The job is a bearing housing for a rocking beam on a transport cart, two per cart and 600 a year. The beam is a 4 mm steel plate with a 20.2 mm hole; the housing is fixed in it and rocks with it by 2 to 3 degrees either way.

Take the plate's inner face as datum, outward positive. The housing turns between two fixed brackets whose facing sides are at -2.35 and +36.35 mm. They clamp a sleeve 38.4 mm long and 12 mm in diameter. Two flanged plastic bushes run on it, one pressed in from each end: 14 mm outside, 12 mm long overall, flange 20 mm across and 1 mm thick. About 0.4 mm of end play should remain.

The load is up to 330 N across the axis. The bore must be square to the plate, because a gearmotor is bolted to the same plate and its wheel has to run true.

The length follows from the sleeve: 38.4 less two 1 mm flanges and 0.4 of play leaves 36 mm. I turn it from S235 bar, which welds well to the plate.

The body is 22 mm across, with a 20 mm spigot 5 mm long. The spigot passes through the plate and stands 1 mm proud, so the bush's flange bears on the tube and not on the plate. The 1 mm shoulder rests against the plate's outer face, sets the depth and takes the weld.

Welding pulls the bore, so it is only drilled at first and reamed to 14 H7 afterwards, square to the plate and in one pass. Both bushes then share one line. The wall is 4 mm in the body and 3 mm in the spigot.

The load is light: with an even share, 165 N on each bush, over 12 x 12 mm, makes 1.1 MPa. Chamfers of 0.5 mm at both ends of the bore lead the bushes in.

The model, in CadQuery:

```python
"""Pivot tube. z points outward from its inner end, which lies 1 mm inward of the plate's inner face. Its shoulder is welded to the carrier, the beam's plate. It is then reamed square to the motor's seat, in one pass for both bushes."""

import cadquery as cq

CARRIER_SHEET = 4
TUBE, TUBE_LONG, TUBE_SPIGOT, TUBE_PROUD = 22, 36, 20, 1
BUSH = 14
LEAD_IN = 0.5

tube = (
    cq.Workplane("XY")
    .circle(TUBE_SPIGOT / 2)
    .extrude(TUBE_LONG)
    .faces(">Z")
    .workplane()
    .circle(TUBE / 2)
    .extrude(-(TUBE_LONG - TUBE_PROUD - CARRIER_SHEET))
    .faces(">Z")
    .workplane()
    .hole(BUSH)  # H7
    .faces("<Z or >Z")
    .edges()
    .chamfer(LEAD_IN)
)

result = tube
```
